Needed: 300 arms a year, two per aircraft, each joining a folding root to a motor pod. Distances run outward from the arm's inner end.

- Root: a socket 18.1 mm across and 18 deep, with an upright 2 mm pin at 9.
- Rotor axis at 249. The pod's wall, at 225.5, has a 23.1 mm hole for the arm.
- An upright 4 mm dowel at 258 passes right through and keeps the rotor upright.
- Two 2.4 mm leads and a 1.4 mm lead run inside and leave downward at 240, through a bush of 10.9 mm.
- A plug with a 20.4 mm spigot, 6 long, closes the outer end at 267.
- A thermal pad presses on the underside round 257 and brings 3 W.

Loads, one at a time: 33 N upward at a foot 96 mm beyond the rotor axis; 30 N sideways and 18.4 N upward at the rotor. Keep it light. We have no means of making carbon tube.

Bending is greatest at the root, and the pod end must carry heat away. Aluminium does both, so I turn the arm from 6061-T6 tube.

It is 18 mm across in the socket and grows to 23 mm, then stays straight for the last 44 mm, which covers the pod's wall. A plain bore would leave the thick end heavy. I drill it in steps instead, 16, 17.5, 19 and 20.5 mm, which hold the wall between about 1 and 1.8 mm. The last step also takes the plug.

The worst section is at the root pin's hole. The foot's load gives 33 × 0.336 = 11.1 N m there. The 18 × 16 mm ring, less the hole, has 183 mm³, so the stress is 61 MPa even if the socket gives no help. 6061-T6 yields at about four times that.

The dowel's hole is 4.04 mm through both walls, drilled in one jig with the pin's hole so that the rotor stands upright. The leads leave through an 11 mm window. The outside is painted, save the first 18 mm and all beyond 225. The arm is glued into the socket and the pod's wall there with only 0.1 mm of play, which a coat of 0.05 mm would fill, and the glue and the thermal pad both want bare metal.

The model, in build123d:

```python
"""Front arm, drawn along z from its inner end; +x is down in the aircraft."""

import math
from build123d import *

MOTOR_R = 335
FRONT_PIVOT_R = 71
REAMED_PLAY = 0.04  # on the diameter of a pilot or a pin in a reamed hole
SOCKET_L = 18
FLANGE_T = 3
FRONT_ROOT, REAR_ROOT = (27.5, 12, -21), (21.5, 29.5, 24)  # length of the tail, and x of the flange and of the latch
ROOT_PIN_D = 2
ROOT_PIN_AT = 9
ARM_THIN, ARM_THICK, ARM_BORE = 18, 23, 16
ARM_END_X, ARM_POD_L = 18, 44  # the end beyond the rotor's axis, and the straight length there
ARM_STEPS = [(20.5, 62), (19, 125), (17.5, 185)]  # the bore follows the taper in drilled steps
ARM_WINDOW_D, ARM_WINDOW_X = 11, -9  # lets the wires out in the pod, through a bush
KEY_D = 4
KEY_X = 9
UP = (Align.CENTER, Align.CENTER, Align.MIN)


def arm_length(pivot_r):
    flange = (FRONT_ROOT if pivot_r == FRONT_PIVOT_R else REAR_ROOT)[1]
    return MOTOR_R + ARM_END_X - pivot_r - flange - FLANGE_T


pivot_r = FRONT_PIVOT_R

length, point = arm_length(pivot_r), math.tan(math.radians(20))
outside = [(ARM_THIN / 2 - 0.3, 0), (ARM_THIN / 2, 0.3), (ARM_THIN / 2, SOCKET_L), (ARM_THICK / 2, length - ARM_POD_L), (ARM_THICK / 2, length - 0.3), (ARM_THICK / 2 - 0.3, length)]
bore = [(ARM_STEPS[0][0] / 2, length)]
for (d, depth), smaller in zip(ARM_STEPS, [d for d, _ in ARM_STEPS[1:]] + [ARM_BORE]):
    bore += [(d / 2, length - depth), (smaller / 2, length - depth - (d - smaller) / 2 * point)]
with BuildPart() as tube:
    with BuildSketch(Plane.XZ):
        Polygon((ARM_BORE / 2, 0), *outside, *bore, align=None)
    revolve(axis=Axis.Z)
    with Locations(Location((0, 0, ROOT_PIN_AT), (0, 90, 0))):
        Cylinder(ROOT_PIN_D / 2, ARM_THICK, mode=Mode.SUBTRACT)
    with Locations(Location((0, 0, length - ARM_END_X + ARM_WINDOW_X), (0, 90, 0))):
        Cylinder(ARM_WINDOW_D / 2, ARM_THICK, align=UP, mode=Mode.SUBTRACT)
    with Locations(Location((0, 0, length - ARM_END_X + KEY_X), (0, 90, 0))):  # drilled in one jig with the root pin's hole
        Cylinder((KEY_D + REAMED_PLAY) / 2, ARM_THICK + 1, mode=Mode.SUBTRACT)

result = tube.part
```
